Design the upright for the four corners of a welded floor cabinet, 1200 a year. From its outer corner at the ground it rises 1622 mm and reaches 68 mm along both walls. Front or rear rails butt against it flush, at heights of 0 to 124 and 1526 to 1622 mm; a separate jamb later closes that side. Toward the side wall it needs a face for rails up to 30 mm deep, at 0 to 124, 777 to 873 and 1526 to 1622 mm, and for shelves at 1040 and 1384 mm. Side panels 22 mm deep lie along the same face, and behind them the feet of their screw brackets, which need another 18 mm. A lifting plate is welded into the top and an anchor plate into the foot. Two posts may have to lift the whole 550 kg, each pulled vertically 35 mm in from both outer faces.

The post has to offer an edge to the front rails and a broad face to everything on the side wall. I laser-cut it from 2 mm DC01 sheet and fold it twice: two legs of 68 mm form the corner, and a return of 40 mm follows on the side wall.

The panel takes 22 mm of that return. The remaining 18 mm hold the feet of the screw brackets, and rails 30 mm deep find flat metal behind all but their outermost 4 mm. There the bend, with its outside radius of 4 mm, falls away from the rail's 2 mm outer wall, by 0.5 mm at the wall's inner face and 4 mm at its outer one, and the weld has to fill that groove. The return also gives the lifting and anchor plates a third side to be welded to.

Lifting hardly loads it: 2.7 kN on about 340 mm² is a mean tension of 8 MPa, and its offset from the section's centroid adds about 16 MPa of bending.

There are no holes or notches, and both ends are alike. Turned end for end, a left-hand post becomes a right-hand one, so a single blank and one bending program serve all four corners.

The part in build123d (millimetres):

```python
"""Corner post. An angle with a return on its side; the origin lies on its outer corner, at half its height."""

from build123d import *

FRAME_T = 2
HEIGHT = 1650
ROOF_H = 20
ROOF_GAP = 8
FRAME_H = HEIGHT - ROOF_H - ROOF_GAP
POST_W = 68
POST_RETURN = 40


def folded(points, t):
    """Section of a sheet that is folded square along a centre line."""
    line = [Vector(point) for point in points]
    normals = [Vector(0, 0, 1).cross(b - a).normalized() * (t / 2) for a, b in zip(line, line[1:])]
    shifts = [normals[0], *(a + b for a, b in zip(normals, normals[1:])), normals[-1]]
    left, right = ([point + shift * side for point, shift in zip(line, shifts)] for side in (1, -1))
    with BuildSketch() as section:
        Polygon(*right, *reversed(left), align=None)
        for k in range(1, len(line) - 1):
            sides = (left, right) if normals[k - 1].cross(normals[k]).Z > 0 else (right, left)
            for side, radius in zip(sides, (t, 2 * t)):
                fillet(section.vertices().sort_by_distance(side[k])[0], radius)
    return section.sketch


mid = FRAME_T / 2
with BuildPart() as post:
    with BuildSketch():
        add(folded([(POST_W, mid), (mid, mid), (mid, POST_W - mid), (POST_RETURN, POST_W - mid)], FRAME_T))
    extrude(amount=FRAME_H / 2, both=True)

result = post.part
```
